This is the top of the skid on which a welding robot stands and travels; 400 are needed a year. From its centre, three steel tubes 80 mm high are welded under it, all running the same way: one 150 mm wide in the middle and two 240 mm wide with centres 360 mm to each side, each 960 mm long. On top stands a pedestal with a 12 mm foot plate, held by twelve M12 screws at (±201, ±201), (±201, ±125) and (±125, ±201) mm, which brings an overturning moment of up to 1.7 kN m; the floor space is 1,100 mm square, and the whole robot may weigh no more than 400 kg.

The deck joins three tubes and spreads the pedestal's moment between them. A 960 mm square of 12 mm S235 covers the tubes from edge to edge and welds to them without special care. It weighs 0.96² × 0.012 × 7,850 = 87 kg. Twice the thickness would add as much again, out of 400 kg for everything.

Laser cutting gives the outline and the starts for the holes; the twelve M12 threads are then tapped in a jig. They go right through. Every hole lies 125 or 201 mm from the middle line, in the gap between 75 and 240 mm where there is no tube, so tap and screw tip run out freely.

The outer row of four screws shares the moment at about 1.7 kN m / 0.402 m / 4 = 1.1 kN each. A thread one diameter deep carries that easily, so no nuts are needed under the skid.

The model, in FreeCAD:

```python
"""Skid deck."""

import FreeCAD as App
import Part
from FreeCAD import Vector


def grid(wide, high, at=(0, 0)):
    return [(at[0] + u * wide / 2, at[1] + v * high / 2) for u in (-1, 1) for v in (-1, 1)]


def panel(wide, high, r, thick):
    box = Part.makeBox(wide, high, thick, Vector(-wide / 2, -high / 2, 0))
    corners = [e for e in box.Edges if e.BoundBox.ZLength > thick / 2]
    return box.makeFillet(r, corners)


SKID = 960
DECK = 12
ANCHORS = grid(402, 402) + grid(402, 250) + grid(250, 402)


def tapped(top, spots, d, depth):
    return [Part.makeCylinder(d / 2, depth, Vector(x, y, top - depth)) for x, y in spots]


DECK_CUTS = tapped(DECK, ANCHORS, 12, DECK)

piece = panel(SKID, SKID, 3, DECK)
piece = piece.cut(DECK_CUTS)

result = piece
Part.show(result)
```
